Joining the tops of two posts, this part also carries a robot's screen head. Take x from the mid-plane, y to the rear and z from the floor. The posts are bolted to the chassis at about z = 200 and end at z = 994 with M4 threads at x = ±199, y = ±24, and cables rise from them at y = 0. The head's bracket stands on z = 992 with M4 screws at x = ±30, y = -10 and 22. A plastic cap covers the top. Its inner face runs from (208, 1016) up to (116, 1069) and dips to z = 995.5 in the middle, and its screw bosses end at z = 1045.9 over x = ±138 and at 1026.2 over x = ±172, y = ±24. Cap screws must come from below. A palm on the head presses down with 145 N, and a shove of 160 N acts sideways at one end. Dishes pass underneath, so the space below z = 980 stays free. 2,000 a year.

The cap leaves little height in the middle, and cables have to cross there, so the part is an open trough under the cap with a 3 mm floor and walls of 2.8 to 3.7 mm. Pressure die casting in A380 forms it with its bosses in one piece.

The middle is only 10.5 mm deep. Half the palm's load acts 169 mm from a post screw: 72 N x 169 mm = 12 N·m over about 200 mm³, or 60 MPa. The weak places lie beside it, at x = ±75, where the floor already rises and the cap is still low: square to the floor 8.4 mm are left, with about 140 mm³. The palm puts 72 N x 124 mm = 8.9 N·m there, or 64 MPa. The shove does more. Each post takes 80 N over 794 mm, so with no other tie between the posts counted, about 80 N x 794 mm / 2 = 32 N·m reach each end of the arch, and 32 x 75 / 199 = 12 N·m the weak places. That is 86 MPa, about half of A380's yield strength of 160 MPa. The front bows out by 22 mm, which widens the floor in the middle to 101 mm.

The cap's bosses sit up to 47 mm above the underside. Hollow towers with a 7 mm bore rise to them, so a short screw and its driver go up inside. Pads 6 mm high take the post screws, and a window beside them passes the cables. Bracket bosses run through the floor and give the M4 threads 7 mm.

CAD program (build123d, mm):

```python
"""Arch."""

import math
from build123d import *

SEAM = 0.3
POST_X = 211
POST_W = 80
POST_TOP_Z = 994
COVER_T = 2.5
POST_BOSS_Y = 24
CAP_LINE = [(POST_X, POST_TOP_Z + SEAM, 0), (210.4, 1018, 18), (115, 1073, 4), (82, 998, 34)]
ARCH_UNDERSIDE = [(POST_X + 10, POST_TOP_Z, 0), (184, POST_TOP_Z, 20), (108, 1002, 20), (62, 985, 25)]
ARCH_BOW, ARCH_T = 22, 3
ARCH_SCREW_X, ARCH_PAD = 199, 6
CAP_SCREW_X = (138, 172)
CAP_BOSS_L = 11
TOWER_BORE, TOWER_T, TOWER_DRAFT = 7, 2.5, 2  # hollow towers of the arch reach up to the cap's bosses
NECK_TOP = 1074
NECK_FOOT_Z = 992
NECK_SCREW_X = 30
NECK_SCREW_Y = (-10, 22)
CLEAR = {3: 3.4, 4: 4.5, 5: 5.5, 6: 6.6}
UP = (Align.CENTER, Align.CENTER, Align.MIN)
DOWN = (Align.CENTER, Align.CENTER, Align.MAX)
SIDES = (1, -1)


def slope(degrees):
    return math.tan(math.radians(degrees))


def four(x, y):
    return [(sx * x, sy * y) for sy in (-1, 1) for sx in SIDES]


def both_sides(half):
    """A row of (x, y, radius), continued by its mirror image."""
    return half + [(-x, y, r) for x, y, r in reversed(half)]


def outline(corners, plane=Plane.XY):
    """A polygon through (x, y, radius), each corner rounded by its radius."""
    with BuildSketch(plane) as sketch:
        turn = sum(a[0] * b[1] - a[1] * b[0] for a, b in zip(corners, corners[1:] + corners[:1]))
        Polygon(*[c[:2] for c in corners[:: 1 if turn > 0 else -1]], align=None)
        for x, y, radius in corners:
            if radius > 0:
                fillet(sketch.vertices().sort_by_distance((x, y, 0))[0], radius)
    return sketch.sketch


def beside(line, distance):
    """The line of (x, y, radius) moved to its left, with concentric corners."""
    heading = [math.atan2(b[1] - a[1], b[0] - a[0]) for a, b in zip(line, line[1:])]
    moved = []
    for (x, y, radius), before, after in zip(line, heading[:1] + heading, heading + heading[-1:]):
        turn = math.remainder(after - before, math.tau)
        reach, way = distance / math.cos(turn / 2), before + turn / 2
        moved.append((x - reach * math.sin(way), y + reach * math.cos(way), radius and radius - distance * math.copysign(1, turn)))
    return moved


def facing(point, way, across=None):
    """A place at the point, with its Z along the way."""
    return Plane(origin=point, x_dir=across, z_dir=way).location


def peg(root_d, length, draft=0.6, mode=Mode.ADD):
    """A drafted boss or cored hole, from the current places along their Z."""
    Cone(root_d / 2, root_d / 2 - length * slope(draft), length, align=UP, mode=mode)


def arch_body(inset, draft):
    """The arch from above: straight behind, bowed in front, and wider toward the top."""
    with BuildPart() as body:
        for z in (POST_TOP_Z - 20, POST_TOP_Z + 100):
            x, y = POST_X + 4, POST_W / 2 - 0.4 - inset + (z - POST_TOP_Z) * slope(draft)
            with BuildSketch(Plane.XY.offset(z)):
                with BuildLine():
                    Polyline((-x, -y), (-x, y), (x, y), (x, -y))
                    ThreePointArc((x, -y), (0, -y - ARCH_BOW), (-x, -y))
                make_face()
        loft(ruled=True)
    return body.part


def under_cap(depth):
    """All that lies more than the depth under the cap's outer face."""
    line = beside(both_sides(CAP_LINE), depth)
    low = POST_TOP_Z - 80
    with BuildPart() as under:
        extrude(outline([*line, (line[-1][0] - 2, low, 0), (line[0][0] + 2, low, 0)], Plane.XZ), amount=2 * POST_W, both=True)
    return under.part


def over_floor(height):
    """All that lies more than the height above the arch's underside."""
    line = beside(both_sides(ARCH_UNDERSIDE), -height)
    with BuildPart() as over:
        extrude(outline([*line, (line[-1][0], NECK_TOP + 10, 0), (line[0][0], NECK_TOP + 10, 0)], Plane.XZ), amount=2 * POST_W, both=True)
    return over.part


def arch_room(wall):
    end = POST_X - COVER_T - wall - 0.8
    with BuildPart() as room:
        add(arch_body(wall + 0.5, 1.5))
        add(over_floor(wall), mode=Mode.INTERSECT)
        extrude(outline(both_sides([(end - 0.5, POST_TOP_Z - 20, 0), (end + 2.5, POST_TOP_Z + 100, 0)]), Plane.XZ), amount=POST_W, both=True, mode=Mode.INTERSECT)
        floor = room.faces().filter_by(lambda f: f.normal_at().Z < -0.5)
        walls = room.faces().filter_by(lambda f: abs(f.normal_at().Z) < 0.1)
        fillet([e for e in room.edges() if sum(e in f.edges() for f in walls) + any(e in f.edges() for f in floor) == 2], 1)
    return room.part


NECK_SCREWS = [(s * NECK_SCREW_X, y) for y in NECK_SCREW_Y for s in SIDES]


def cap_ceiling(x):
    """Height of the cap's inner face over a shoulder."""
    (x0, z0, _), (x1, z1, _) = beside(CAP_LINE, COVER_T)[1:3]
    return z0 + (x - x0) * (z1 - z0) / (x1 - x0)


CAP_SCREWS = [(x, y, round(cap_ceiling(at) - CAP_BOSS_L - ARCH_T, 1)) for at in CAP_SCREW_X for x, y in four(at, POST_BOSS_Y)]  # with the height of the head's seat


def arch_towers(wall, roof):
    """The wells of the cap's screws, grown by a wall and a roof"""
    with BuildPart() as towers:
        for x, y, seat in CAP_SCREWS:
            with Locations(facing((x, y, seat + roof), (0, 0, -1))):
                peg(TOWER_BORE + 2 * wall, seat + roof - POST_TOP_Z + 1, -TOWER_DRAFT)
    return towers.part


def arch_casting():
    """A trough that is open toward its cap, as cast."""
    with BuildPart() as arch:
        add(arch_body(0, 1))
        add(under_cap(COVER_T), mode=Mode.INTERSECT)
        add(over_floor(0), mode=Mode.INTERSECT)
        add(arch_room(ARCH_T), mode=Mode.SUBTRACT)
        with Locations(*[facing((x, y, NECK_FOOT_Z), (0, 0, -1)) for x, y in NECK_SCREWS]):
            peg(8, 6, -4)
        with Locations(*[(x, y, POST_TOP_Z) for x, y in four(ARCH_SCREW_X, POST_BOSS_Y)]):
            peg(16, ARCH_PAD, 4)
            peg(3.5, ARCH_PAD, -2, Mode.SUBTRACT)
        towers, trough = arch_towers(TOWER_T, ARCH_T) & over_floor(ARCH_T / 2), arch.part
        add(towers)
        fillet(new_edges(trough, *towers.solids(), combined=arch.part), 1)
        add(arch_towers(0, 0), mode=Mode.SUBTRACT)
        with BuildSketch(Plane.XY.offset(POST_TOP_Z)):  # cable ways
            with Locations(*[(s * (ARCH_SCREW_X - 2), 0) for s in SIDES]):
                RectangleRounded(14, 26, 3)
        extrude(amount=ARCH_T + 0.5, taper=-3, mode=Mode.SUBTRACT)
    return arch.part


with BuildPart() as arch:
    add(arch_casting())
    with Locations(*[(x, y, NECK_FOOT_Z) for x, y in NECK_SCREWS]):
        Cylinder(2, 10, align=DOWN, mode=Mode.SUBTRACT)  # M4
    with Locations(*CAP_SCREWS):
        Cylinder(CLEAR[3] / 2, ARCH_T, align=UP, mode=Mode.SUBTRACT)
    with Locations(*[(x, y, POST_TOP_Z) for x, y in four(ARCH_SCREW_X, POST_BOSS_Y)]):
        Cylinder(CLEAR[4] / 2, ARCH_PAD, align=UP, mode=Mode.SUBTRACT)

result = arch.part
```
